Some wearers of a hand-opening glove need a firmer wrist, so the dealer slides a stiffening piece into a pocket along the inner arm. The datum is the pocket's open rear end, with x toward the palm. The cavity is 21 mm wide and 3 mm high, and it closes at x = 157.5. It runs straight to x = 115, rises 9 mm toward the palm by x = 134, and runs straight again. With 200 N on the glove's lace, the wrist loads the piece with 5.6 N m of bending. It must slide out for washing and must not cut the cloth. Allow for one in each of 400 gloves a year.

The cavity's 3 mm height sets the thickness, and I make the strip 20 mm wide for 0.5 mm of play on each side. Its section modulus is 20 x 3² / 6 = 30 mm³, so 5.6 N m gives 187 MPa. Aluminium 5052-H32 typically yields at about 193 MPa, which just holds. Sheet at the lower limit of about 160 MPa would bend at 4.8 N m, so each batch's yield must be checked. At 2.5 mm the stress would be 269 MPa and the strip would stay bent.

This alloy also bends cold without cracking. The strip is laser cut and gets two bends on the brake for the 9 mm step, with a 6 mm radius on the centre line. It weighs about 24 g.

It runs from x = 8 to 156, so it sits inside the open end and stops 1.5 mm before the closed one. All four corners are rounded to 6 mm, and tumbling takes off the sharp edges that would wear through the pocket.

The part in FreeCAD (millimetres):

```python
"""Splint. The brief's x is Y here, with Y = 0 at the pocket's open rear end; X runs across the strip and Z toward the skin.
Z = 0 lies on the back of the glove, so the strip's rear part is centred at Z = -53."""

import math
import FreeCAD as App
import Part
from FreeCAD import Vector

SUPPORT = [(0, -48.5), (114, -48.5, 14), (133, -39.5, 14), (163, -39.5)]  # skin side of the cloth layer between arm and pocket: x, z, radius
SUPPORT_T = 3
SPLINT_W = 20
SPLINT_T = 3
SPLINT_ENDS = (8, 156)
SPLINT_R = 6
STRAP_CORNER = 6


def heading(path, leg):
    (y0, z0), (y1, z1) = path[leg][:2], path[leg + 1][:2]
    return Vector(y1 - y0, z1 - z0, 0).normalize()


def spot(path, leg, along, left=0):
    """The point so far along a leg of a path (leg -2 is the last), and so far to its left."""
    way = heading(path, leg)
    return path[leg][0] + way.x * along - way.y * left, path[leg][1] + way.y * along + way.x * left


def from_tip(path, along, left=0):
    return spot(path, -2, math.dist(path[-2][:2], path[-1][:2]) + along, left)


def turn_at(path, k):
    """Degrees by which a path turns to the left at corner k."""
    a, b = heading(path, k - 1), heading(path, k)
    return math.degrees(math.atan2(a.cross(b).z, a.dot(b)))


def beside(path, left):
    """The path that runs parallel to this one."""
    corners = [(*spot(path, k, left * math.tan(math.radians(turn_at(path, k) / 2)), left), path[k][2] - math.copysign(1, turn_at(path, k)) * left)
               for k in range(1, len(path) - 1)]
    return [spot(path, 0, 0, left), *corners, from_tip(path, 0, left)]


def band(path, thickness, width):
    """A strip that follows a centre line in the YZ plane."""
    sides = [beside(path, side * thickness / 2) for side in (1, -1)]
    points = [Vector(-width / 2, p[0], p[1]) for p in sides[0] + sides[1][::-1]]
    profile = Part.Face(Part.makePolygon(points + points[:1]))
    strip = profile.extrude(Vector(width, 0, 0))
    for side in sides:
        for y, z, radius in side[1:-1]:
            bend = [e for e in strip.Edges if (e.CenterOfMass - Vector(0, y, z)).Length < 0.01]
            strip = strip.makeFillet(radius, bend)
    return strip


SUPPORT_PAD_PATH = beside(SUPPORT, -SUPPORT_T - SPLINT_T / 2)
SPLINT_PATH = [(SPLINT_ENDS[0], SUPPORT_PAD_PATH[0][1]), *[(x, z, SPLINT_R) for x, z, _ in SUPPORT_PAD_PATH[1:-1]], (SPLINT_ENDS[1], SUPPORT_PAD_PATH[-1][1])]

splint = band(SPLINT_PATH, SPLINT_T, SPLINT_W)
# the upright edges at both ends
corners = [e for e in splint.Edges if e.BoundBox.XLength < 0.01 and e.BoundBox.YLength < 0.01]
splint = splint.makeFillet(STRAP_CORNER, corners)

result = splint
Part.show(result)
```
